This is the outer trim on the flank of an indoor robot, bonded by 1 mm foam tape to a steel wall and removed sideways with it. Positions: x from the wheel axle, y from the centreline, z from the floor. The wall's outer face is at y 322, with a wheel arch of R100 about z 88; its top edge is at z 195, and at z 204 within 120 mm of the axle. Buttons and sockets between x 230 and 315 on both sides, up to z 172, must stay accessible. At the top there's a slot between z 216 and 219 that runs in to y 287.5. End covers stand at x ±330, each with a 45° shoulder that starts at z 198. Keep the outside within y 326. It sees 5 to 40 °C. Left and right together, 800 a year.

Large, thin and painted, at 800 a year, this suits vacuum-formed ABS: one simple mould, then a router trims the outline. The shape is the same from both ends, so one mould serves left and right.

The sheet is 2 mm, which with the tape puts the outside at y 325. A 45° shoulder starts at z 198 to meet the end covers and rises to z 208 over the wheel, where the steel wall is higher. From there a flange runs in to y 288. It has 0.5 mm of play above and below in its slot, so the panel slides out sideways.

Two bays, from x 221 to 322 and up to z 180, leave the controls open. The arch is R110, so a 10 mm rim of the steel shows.

ABS grows more than steel. From 20 to 40 °C each end moves about 0.45 mm, and the 658 mm length leaves 1 mm to each cover.

CAD program (CadQuery, mm):

```python
"""Side panel."""

import math
import cadquery as cq

WIDTH = 650
SIDE_Y = WIDTH / 2
SEAM_X = 330  # where end covers and side panels meet
WALL = 3
COVER_Z = 58
COVER_TOP = 219
BLEND = 5
SHOULDER_Z, CROWN_Z, CROWN_X, SHOULDER_X = 198, 208, 135, 155  # foot of the side chamfer, and its rise over the wheel
PANEL_IN_Y = 288  # inner edge of the side panel's top flange, which slides into the slot at the top
BOND_T = 1
SIDE_T, SIDE_TOP, SIDE_X = WALL - BOND_T, COVER_TOP - BOND_T / 2, SEAM_X - 1  # side panel: its flange has play above and below, its ends room to grow
ARCH_Z = 88
ARCH_R = 110
LOBE_Z, LOBE_X, BAY_Z, BAY_X, LOBE_R = 60, 221, 180, 322, 27
TAB_X, TAB_W, TAB_H, TAB_RUN, TAB_R = 166, 13, 1, 3, 6.5  # a tab under each lobe


def rounded(plane, points):
    """A closed wire on a workplane from corners (x, y) or (x, y, radius)."""
    spots, runs = [cq.Vector(*p[:2]) for p in points], []
    for k, p in enumerate(points):
        here, r = spots[k], p[2] if len(p) > 2 else 0
        back, on = (spots[k - 1] - here).normalized(), (spots[(k + 1) % len(spots)] - here).normalized()
        half = back.getAngle(on) / 2
        middle = here + (back + on).normalized() * (r / math.sin(half) - r) if r else None
        runs.append((here + back * (r / math.tan(half)), middle, here + on * (r / math.tan(half))))
    end = runs[-1][2]
    outline = plane.moveTo(end.x, end.y)
    for a, middle, b in runs:
        if (a - end).Length > 1e-6:
            outline = outline.lineTo(a.x, a.y)
        if middle is not None:
            outline = outline.threePointArc((middle.x, middle.y), (b.x, b.y))
        end = b
    return outline.close()


def side_form(by, half=SEAM_X + 20):
    """The side panel's outside as a solid, or its inside; x along the robot, y up, z outward."""
    def section(x, foot):
        run, mitre, back = SIDE_TOP - foot, by * math.tan(math.radians(22.5)), SIDE_Y - 60
        return rounded(cq.Workplane("YZ", origin=(x, 0, 0)), [
            (COVER_Z - 20, back),
            (SIDE_TOP - by, back),
            (SIDE_TOP - by, SIDE_Y - run - mitre, BLEND - by),
            (foot - mitre, SIDE_Y - by, BLEND - by),
            (COVER_Z - 20, SIDE_Y - by),
        ]).val()
    stations = [(-half, SHOULDER_Z), (-SHOULDER_X, SHOULDER_Z), (-CROWN_X, CROWN_Z), (CROWN_X, CROWN_Z), (SHOULDER_X, SHOULDER_Z), (half, SHOULDER_Z)]
    return cq.Workplane(obj=cq.Solid.makeLoft([section(x, foot) for x, foot in stations], True))


def side_outline():
    """The side panel seen from the side: an arch, two lobes, two bays."""
    left, right = TAB_X - TAB_W / 2, TAB_X + TAB_W / 2
    tab = [(left - TAB_RUN, LOBE_Z, TAB_R), (left, LOBE_Z - TAB_H, 0), (right, LOBE_Z - TAB_H, 0), (right + TAB_RUN, LOBE_Z, TAB_R)]
    half = [
        (ARCH_R, ARCH_Z + ARCH_R, ARCH_R),
        (ARCH_R, LOBE_Z, LOBE_R),
        *tab,
        (LOBE_X, LOBE_Z, LOBE_R),
        (LOBE_X, BAY_Z, LOBE_R),
        (BAY_X, BAY_Z, LOBE_R),
        (BAY_X, COVER_Z, 0),
        (SIDE_X, COVER_Z, 0),
        (SIDE_X, COVER_TOP + 5, 0),
    ]
    return rounded(cq.Workplane("XY", origin=(0, 0, PANEL_IN_Y)), [*half, *((-x, z, r) for x, z, r in reversed(half))])


def make_side_panel():
    return (
        side_form(0)
        .cut(side_form(SIDE_T))
        .intersect(side_outline().extrude(SIDE_Y + 1 - PANEL_IN_Y))
    )


result = make_side_panel()
```
